A motor turns a drone's nose camera about the fuselage's axis. Its rotor is joined to the camera side; its stator still has to be held against the fixed nose wall.

Datum: the motor's axis, y aft from the wall's rear face, mm.

- Wall: two M3 threads at x ±26 on the level of the axis.
- Motor: 35 across, 24 long, in front of its foot at y 24. Its front 13 turns. The foot has four M2 threads on an 18 circle, at 45° to the horizontal.
- Two lead bundles, 1.5 thick, leave through the middle of the foot.
- Torque up to 0.08 N m; with a 20 g landing jolt the 57 g motor weighs 11 N.
- Free room: 40 behind the wall, 23 below the axis, 52 to each side.
- One per aircraft, 100 aircraft a year.

The stator can be held only by its rear foot, so the bracket bridges the motor from one wall screw to the other. It is sintered nylon: feet, side walls and bridge come out as one piece, without a tool.

The side walls stand 39 mm apart, which leaves 2 mm beside the motor. They are 2.5 mm thick. The bridge is a 3 mm plate at the motor's foot, with four 2.3 mm holes for the M2 screws and an 8 mm hole for the leads.

Each foot is 3 mm thick. Webs above and below tie it to the bridge and leave a 20 mm pocket for the screw's head and the key. The torque asks only 0.08 / 0.052 = 1.5 N of each screw. The piece is 26 mm high, so it stays well inside the room below the axis.

CAD program (build123d, mm):

```python
"""Roll bracket. Bridges the roll motor and holds its foot. Here y runs aft from the camera ball's centre: the wall's rear face is at y 36."""

import math
from build123d import *

ROLL_BEARING, ROLL_BEARING_Y = (17, 26, 5), 31  # 6803
ROLL_MOTOR = (35, 13, 24)
MOTOR_FOOT = 18
BRACKET_X = 26
Y = Vector(0, 1, 0)
SIDES = (1, -1)  # left, right


def sin(degrees):
    return math.sin(math.radians(degrees))


def cos(degrees):
    return math.cos(math.radians(degrees))


def box(x0, x1, y0, y1, z0, z1):
    return Solid.make_box(abs(x1 - x0), abs(y1 - y0), abs(z1 - z0), Plane((min(x0, x1), min(y0, y1), min(z0, z1))))


def rod(d, start, way, length):
    return Solid.make_cylinder(d / 2, length, Plane(start, z_dir=way))


def take(*solids):
    add(list(solids), mode=Mode.SUBTRACT, clean=False)


def bore(d, start, way, depth):
    take(rod(d, start, way, depth))


def circle_of(across, count=4, first=45):
    return [(across / 2 * cos(first + 360 * k / count), across / 2 * sin(first + 360 * k / count)) for k in range(count)]


wall = ROLL_BEARING_Y + ROLL_BEARING[2]
foot = wall + ROLL_MOTOR[2]
with BuildPart() as bracket:
    with BuildSketch(Plane.XZ.offset(-wall)):
        RectangleRounded(2 * BRACKET_X + 10, 26, 6)
    extrude(amount=-(ROLL_MOTOR[2] + 3))
    take(box(-19.5, 19.5, wall, foot, -20, 20), *[box(side * 22, side * 40, wall + 3, foot + 3, -10, 10) for side in SIDES])
    bore(8, (0, foot, 0), Y, 3)
    for a, b in circle_of(MOTOR_FOOT):
        bore(2.3, (a, foot, b), Y, 3)
    for side in SIDES:
        bore(3.3, (side * BRACKET_X, wall, 0), Y, 3)

result = bracket.part
```
